- Job: a pointer on a robot's fixed base that shows by eye where the turning frame above has its zero. Two gauge holes, one in the frame and one in the base, do the exact setting.
- Datum: the vertical turning axis and the base's underside.
- Seat: an upright pad facing forward, 391 mm behind the axis. The pad's middle lies 225 mm to the left; it is 50 mm wide and 135 to 200 mm high, with M6 threads at heights of 150 and 185 mm.
- Mark to sight against: a 6 mm hole in the frame at 305 mm radius and 310 mm height, which at zero lies on the line from the axis to the pad's middle. It is the frame's gauge hole. The base's, also 6 mm, lies on the same line at 225 mm radius and 217 mm height, in sight below the frame's lower edge at 295 mm.
- Room: stay outside 420 mm radius and below 390 mm height; the frame sweeps the rest.
- No load but knocks, in dusty halls.
- 400 a year.

The pointer has to stand above its pad, near the height of the frame's mark, and stay flat enough to clear the sweep. A flat plate does this without a bend. I cut it by laser from 3 mm S235 sheet, which needs no tool at 400 a year, and zinc-plate it.

The foot is 50 mm wide like the pad, with two 6.6 mm holes 35 mm apart, so the plate can't turn on its screws. From there it rises to 350 mm. A V-notch, 6 mm wide and 6 deep, sits in the top edge exactly above the screw line. Notch and frame hole alone don't fix the zero, as the eye can line them up from many sides: looking square through the plate puts it about 18 degrees out. So the eye first finds the base's hole through the notch, on a line that passes some 30 mm below the frame; at zero the frame's hole then stands straight above it. One flank carries an ear that reaches 48 mm from the middle. Its inner corner lies 426 mm from the axis, 6 mm outside the forbidden radius.

The model, in OpenSCAD:

```openscad
// Sync plate, drawn lying down: x runs to the robot's left from the pad's middle, y up from the base's underside, z forward from the pad's face.

$fn = 96;

CLEAR = 6.6;
SHEET = 3;
SYNC_Z = [135, 350];
SYNC_SCREWS = [150, 185];
eps = 0.01;

module outline() {
    top = SYNC_Z[1];
    polygon([
        [-25, SYNC_Z[0]],
        [25, SYNC_Z[0]],
        [10, top],
        [3, top],
        [0, top - 6],
        [-3, top],
        [-10, top],
        [-48, top - 30],
        [-48, top - 55],
        [-32, top - 70]
    ]);
}

difference() {
    linear_extrude(SHEET) outline();
    for (y = SYNC_SCREWS)
        translate([0, y, -eps]) cylinder(d = CLEAR, h = SHEET + 2 * eps);
}
```
